Glass beakers and tool handles are pressed into a robot hand's palm by four fingers, with about 50 N in all, and must not slip on its smooth aluminium shell. This part covers the palm inside a recess 0.6 mm deep. Measured from the wrist face (x) and the hand's middle (y), the recess edge runs 0.2 mm outside a line with rounded corners at (47, 18), (95, 21), (97, −41), (133, −42), (141, −8), (128, 42) and (62, 41), with radii of 6, 30, 6, 8, 50, 9 and 18 mm in that order, which leaves the thumb's turntable free. The shell is gently domed: 100 mm wide, its palm face 19 mm below the middle plane at x = 85 and 15 mm at x = 140, curving up toward the sides. Objects slide mostly along x. The room is dry, and 200 are needed a year.

Grip on smooth glass calls for a soft face, and a recess this shallow calls for a thin one. I use NBR rubber 1.4 mm thick, which fills the 0.6 mm recess and stands 0.8 mm proud, so objects touch rubber before metal.

Both faces follow the dome. A flat sheet would have to be stretched over it and would pull at its bonded edge, so the pad is moulded to shape.

Ribs run across the palm, at right angles to the way objects slide. The grooves between them are 1.1 mm wide, 3 mm apart and 0.5 mm deep, which leaves 0.9 mm of rubber under each and keeps the pad in one piece when it is peeled out for replacement. The outline stays 0.2 mm inside the recess all round, and the pad is bonded in.

The part in CadQuery (millimetres):

```python
"""Palm pad."""

import math
import cadquery as cq

PALM = [(33, -36, 24, -30, 30, 2, 0), (37, -36, 24, -29.5, 29, 2, 0), (49, -43, 36, -26, 24, 2.3, 0), (63, -48.5, 46, -22.5, 23, (2.6, 3), 0),
        (85, -50, 50, -19, 25.5, (2.8, 3.8), 0), (115, -50, 50, -17, 27, (3, 4), 0), (140, -49.5, 49.5, -15, 26.5, (3.3, 4), 0), (162, -48.5, 48.5, -13.5, 24.5, (3.4, 4), 0)]
PAD_SINK = 0.6
PAD_RISE = 0.8
PALM_PAD = [(47, 18, 6), (95, 21, 30), (97, -41, 6), (133, -42, 8), (141, -8, 50), (128, 42, 9), (62, 41, 18)]


def cross_section(x, y0, y1, z0, z1, n, mid):
    """The outline across X at x: y0 to y1 wide at height mid, z0 to z1 high. n: 2 an ellipse, 3 full, 6 nearly square; (above, below)."""
    y, half, edges = (y0 + y1) / 2, (y1 - y0) / 2, []
    for high, power in zip((z1 - mid, z0 - mid), n):
        turns = [k * math.pi / 400 for k in range(401)]
        rise = [abs(math.sin(t)) ** (2 / power) if 0 < k < 400 else 0 for k, t in enumerate(turns)]
        fine = [cq.Vector(x, y + half * math.copysign(abs(math.cos(t)) ** (2 / power), math.cos(t)), mid + high * r) for t, r in zip(turns, rise)]
        run = [0]
        for a, b in zip(fine, fine[1:]):
            run.append(run[-1] + (b - a).Length)
        points = [fine[0]]
        for k in range(1, 12):
            s = run[-1] * k / 12
            i = sum(length <= s for length in run) - 1
            points.append(fine[i] + (fine[i + 1] - fine[i]) * ((s - run[i]) / (run[i + 1] - run[i])))
        points.append(fine[-1])
        ways = [cq.Vector(0, 0, way * high).normalized() * (run[-1] / 12) for way in (1, -1)]
        edges.append(cq.Edge.makeSpline(points, tangents=ways, parameters=list(range(13)), scale=False))
    return cq.Wire.assembleEdges(edges)


def even(rows):
    """Rows at even steps, on curves that pass through the given ones and never overshoot them: a loft through uneven sections bulges."""
    flat = [(*r[:5], *(r[5] if isinstance(r[5], tuple) else (r[5], r[5])), r[6]) for r in rows]
    steps = [math.hypot(b[0] - a[0], max(abs(v - u) for u, v in zip(a[1:5], b[1:5]))) for a, b in zip(flat, flat[1:])]
    rates = [[(v - u) / h for u, v in zip(a, b)] for a, b, h in zip(flat, flat[1:], steps)]
    slopes = [rates[0], *([2 * p * q / (p + q) if p * q > 0 else 0 for p, q in zip(a, b)] for a, b in zip(rates, rates[1:])), rates[-1]]
    out, count = [], min(max(round(sum(steps) / 15), 20), 40)
    for i in range(count):
        s, k = i * sum(steps) / (count - 1), 0
        while k < len(steps) - 1 and s > steps[k]:
            s, k = s - steps[k], k + 1
        t, h = s / steps[k], steps[k]
        r = [(1 + 2 * t) * (1 - t) ** 2 * a + t * (1 - t) ** 2 * h * p + t * t * (3 - 2 * t) * b + t * t * (t - 1) * h * q for a, b, p, q in zip(flat[k], flat[k + 1], slopes[k], slopes[k + 1])]
        out.append((*r[:5], (r[5], r[6]), r[7]))
    return out


def palm(inset, past=1.0):
    """A skin that far inside the palm's, which runs past both ends."""
    rows = []
    for k, r in enumerate(PALM):
        before, after = PALM[max(k - 1, 0)], PALM[min(k + 1, len(PALM) - 1)]
        slopes = [(after[i] - before[i]) / (after[0] - before[0]) for i in range(1, 5)]
        sides = [r[i] + inset * math.hypot(1, slope) * (1 if i % 2 else -1) for i, slope in enumerate(slopes, 1)]
        rows.append((r[0], *sides, *r[5:]))
    rows[0] = (rows[0][0] - past, *rows[0][1:])
    rows[-1] = (rows[-1][0] + past, *rows[-1][1:])
    return cq.Solid.makeLoft([cross_section(*r) for r in even(rows)])


def outline(plane, corners):
    """A closed wire through the corners (u, v, radius)."""
    for i, here in enumerate(corners):
        before, after = corners[i - 1], corners[(i + 1) % len(corners)]
        p = cq.Vector(*here[:2])
        a, b = (cq.Vector(*before[:2]) - p).normalized(), (cq.Vector(*after[:2]) - p).normalized()
        half = math.acos(a.dot(b)) / 2
        start = p + a * (here[2] / math.tan(half))
        middle = p + (a + b).normalized() * (here[2] / math.sin(half) - here[2])
        end = p + b * (here[2] / math.tan(half))
        plane = plane.lineTo(start.x, start.y) if i else plane.moveTo(start.x, start.y)
        plane = plane.threePointArc((middle.x, middle.y), (end.x, end.y))
    return plane.close()


palm_pad_zone = outline(cq.Workplane("XY", origin=(0, 0, -32)), PALM_PAD).extrude(26)

# Grooves in the pad, down to the surface of the floor
grooves = (
    cq.Workplane("XY", origin=(0, 0, -34))
    .pushPoints([(x + 1.1 / 2, 0) for x in range(52, 136, 3)])
    .rect(1.1, 92)
    .extrude(30)
    .cut(cq.Workplane(obj=palm(-0.3)))
)

outside = palm_pad_zone.intersect(cq.Workplane(obj=palm(-PAD_RISE))).cut(grooves)
seat = cq.Workplane(obj=palm(PAD_SINK))

result = outside.cut(seat)
```
